A robot's pan-and-tilt camera head is an upright box, open on one side. Its radio and video module has no room inside the box, so the closure must house and cool it.

- Datum: the box's open face, at its bottom edge on the vertical centreline.
- The face is 62 mm wide and 141 mm high. Over the top 22 mm it slopes in to a width of 22 mm.
- M3 threads, 8 mm deep, lie 28 mm either side of centre at heights 52 and 104 mm.
- The module is 36 mm wide, 80 mm high and 16 mm deep, from height 20 to 100 mm. It draws up to 12 W and needs at least 6 mm in front for its leads.
- Rain; carried on an arm, so every gram counts.
- 60 a year.

A flat cover can't hold the module, so this one is a shell 26 mm deep, hollowed from 6061 plate. The module sticks to the inside of the 2 mm back wall, which passes its heat straight to the air; its temperature has to be tested. The cavity is 24 mm deep and leaves 8 mm for the leads.

The outline follows the box. Side and top walls are 2 mm, a little more on the slopes, and the bottom wall is 5 mm.

Screws through the full depth would be long. I cut 7 mm notches into the sides from the back, so the heads sit 14 mm from the joint. M3 x 20 screws then reach 6 mm into the box's threads. A boss 11 mm across surrounds each notch inside and keeps about 2 mm of wall between it and the cavity, so the notches don't open into it. Rain can still follow the screws down to the joint, which has no groove for a seal. So the lid goes on with liquid gasket all round, laid on the cavity's side of the screw holes.

CAD program (FreeCAD, mm):

```python
"""Head lid. The box's open face lies at Y = 32, with its bottom edge at Z = 75 and its centreline at X = 0; +Y points out of the box."""

import FreeCAD as App
import Part
from FreeCAD import Vector
from math import sin, sqrt, tan

HEAD_Z = (75, 216)
HEAD_X = 31
HEAD_Y = (-33, 32)
HEAD_SCREWS = [(a * 28, z) for a in (1, -1) for z in (127, 179)]
CLEAR = {2.5: 2.9, 3: 3.4, 4: 4.5, 5: 5.5, 6: 6.6, 8: 9}


def chain(runs):
    """A face inside runs of one point, or of three on an arc, with straight lines between them."""
    edges = []
    for run, after in zip(runs, runs[1:] + runs[:1]):
        if len(run) == 3:
            edges.append(Part.Arc(*run).toShape())
        if (run[-1] - after[0]).Length > 1e-6:
            edges.append(Part.makeLine(run[-1], after[0]))
    return Part.Face(Part.Wire(edges))


def rounded(before, p, after, r):
    """The arc that rounds the corner p."""
    a, b = (before - p).normalize(), (after - p).normalize()
    half = a.getAngle(b) / 2
    return [p + a * (r / tan(half)), p + (a + b).normalize() * (r / sin(half) - r), p + b * (r / tan(half))]


def boss(wall, screw, d, r):
    """The arcs round a boss at a side wall, running anticlockwise round the pocket."""
    x, z = screw
    side = 1 if wall > 0 else -1
    inner = wall - side * r
    reach = side * sqrt((d / 2 + r) ** 2 - (x - inner) ** 2)
    centre = Vector(x, 0, z)
    first, last = Vector(inner, 0, z - reach), Vector(inner, 0, z + reach)
    a, b = [centre + (c - centre) * (d / (d + 2 * r)) for c in (first, last)]

    def bend(c, p, q):
        return [p, c + (p + q - c * 2).normalize() * r, q]

    return [
        bend(first, Vector(wall, 0, z - reach), a),
        [a, Vector(x - side * d / 2, 0, z), b],
        bend(last, b, Vector(wall, 0, z + reach)),
    ]


def bossed(corners, screws, d, r):
    """A pocket's sketch that leaves a boss round each screw, with its corners rounded for the cutter."""
    n = len(corners)
    runs = [rounded(corners[k - 1], corners[k], corners[(k + 1) % n], r) for k in range(n)]
    right, left = [], []
    for screw in sorted((s for s in screws if s[0] > 0), key=lambda s: s[1]):
        right += boss(corners[1].x, screw, d, r)
    for screw in sorted((s for s in screws if s[0] < 0), key=lambda s: -s[1]):
        left += boss(corners[0].x, screw, d, r)
    return chain(runs[:2] + right + runs[2:] + left)


def slot(x, z, width):
    """A slot from the screw out through the side wall."""
    r = width / 2
    side = 1 if x > 0 else -1
    return chain([
        [Vector(x, 0, z - r), Vector(x - side * r, 0, z), Vector(x, 0, z + r)],
        [Vector(1.4 * x, 0, z + r)],
        [Vector(1.4 * x, 0, z - r)],
    ])


def slab(low, high, face):
    """Extrudes the sketch along Y, from low to high."""
    return face.translated(Vector(0, low, 0)).extrude(Vector(0, high - low, 0))


def head_outline():
    low, top = HEAD_Z
    corners = [(-HEAD_X, low), (HEAD_X, low), (HEAD_X, top - 22), (11, top), (-11, top), (-HEAD_X, top - 22)]
    return chain([[Vector(x, 0, z)] for x, z in corners])


def head_room(front, back, roof):
    """Corners of the inside, within walls of these thicknesses."""
    low, top = HEAD_Z
    corners = [(front - HEAD_X, low + 5), (HEAD_X - back, low + 5), (HEAD_X - back, top - 23), (7 + roof, top - roof), (-7 - roof, top - roof), (front - HEAD_X, top - 23)]
    return [Vector(x, 0, z) for x, z in corners]


def make_head_lid():
    part = slab(HEAD_Y[1], 58, head_outline())
    part = part.cut(slab(HEAD_Y[1], 56, bossed(head_room(2, 2, 2), HEAD_SCREWS, 11, 6.5)))
    for x, z in HEAD_SCREWS:
        part = part.cut(slab(46, 58, slot(x, z, 7)))
        part = part.cut(Part.makeCylinder(CLEAR[3] / 2, 46 - HEAD_Y[1], Vector(x, HEAD_Y[1], z), Vector(0, 1, 0)))
    return part.removeSplitter()


result = make_head_lid()
Part.show(result)
```
